- Carries a pizza pan and turns it at up to 90 rpm. Datum: the disc's centre and the deck's surface.
- It lies flush in a 550 mm round opening. Eight wheels at radius 269 mm support it, their tops 10 mm below the deck.
- Three gripper pins of 8 mm diameter, 120° apart, pass up through it and travel radially from 120 to 254.5 mm.
- M4 screws from below hold a centre bearing (three at radius 7), three posts (two each at radius 147, 11 mm either side of the line midway between pins) and three ramps (two each at radius 254.5, 16 mm either side of a pin's line).
- Staff centre 10, 12, 14 and 16 in pans by eye.
- Load: 20 N of pizza, 150 N from a hand at the rim.
- Sauce, daily washing, 2 to 40 °C.
- 300 a year.

The motor has to spin this disc up for every pizza, so weight counts. In HDPE it weighs about 2.2 kg; in aluminium it would be 6.2 kg. HDPE also suits food and washing.

The wheels and the deck set the thickness at 10 mm. The diameter is 546 mm, which leaves 2 mm all round. Warming by 20 °C adds about 0.8 mm to the radius, so it still turns freely.

Three radial slots, 9 mm wide, give the pins 0.5 mm a side and are too narrow for most fingers. They stop 14 mm short of the rim, which stays whole above the wheels.

Screws would strip in plain HDPE, so fifteen holes of 5 mm take knurled M4 inserts from below. They are 8.3 mm deep and leave the top unbroken.

Four grooves, 1.5 mm wide and only 0.4 mm deep, mark the pan sizes and wipe clean. A router cuts all of it from plate in two set-ups.

The model, in CadQuery:

```python
"""Turntable disc."""

import math
import cadquery as cq

DISC_D, DISC_T = 546, 10
RINGS_D, RING_GROOVE = (254, 305, 356, 406), (1.5, 0.4)  # locating rings for 10 to 16 in pans
SLOT_ANGLES, SLOT_W, SLOT_R = (90, 210, 330), 9, (120, 254.5)
CENTRE_SCREW_R = 7
POST_R = 147
POST_SCREW_Y = 11
RAMP_R = 236
RAMP_SCREWS = [(18.5, -16), (18.5, 16)]
INSERT_D = 5
DISC_INSERT = 8
INSERT_ROOM = 0.3


def polar(radius, angle):
    return radius * math.cos(math.radians(angle)), radius * math.sin(math.radians(angle))


def spot(angle, x, y):
    """Where a point of a piece turned about the centre lies."""
    c, s = polar(1, angle)
    return x * c - y * s, x * s + y * c


POST_HOLES = [(0, -POST_SCREW_Y), (0, POST_SCREW_Y)]
DISC_INSERTS = ([polar(CENTRE_SCREW_R, a) for a in SLOT_ANGLES]
                + [spot(a + 60, POST_R, y) for a in SLOT_ANGLES for _, y in POST_HOLES]
                + [spot(a, RAMP_R + x, y) for a in SLOT_ANGLES for x, y in RAMP_SCREWS])


disc = cq.Workplane("XY").circle(DISC_D / 2).extrude(-DISC_T)

for d in RINGS_D:
    disc = disc.cut(
        cq.Workplane("XY")
        .circle((d + RING_GROOVE[0]) / 2)
        .circle((d - RING_GROOVE[0]) / 2)
        .extrude(-RING_GROOVE[1])
    )

slots = (
    cq.Workplane("XY")
    .polarArray(sum(SLOT_R) / 2, SLOT_ANGLES[0], 360, len(SLOT_ANGLES))
    .slot2D(SLOT_R[1] - SLOT_R[0] + SLOT_W, SLOT_W)
    .extrude(-DISC_T)
)
inserts = (
    cq.Workplane("XY", origin=(0, 0, -DISC_T))
    .pushPoints(DISC_INSERTS)
    .circle(INSERT_D / 2)
    .extrude(DISC_INSERT + INSERT_ROOM)
)

result = disc.cut(slots).cut(inserts)
```
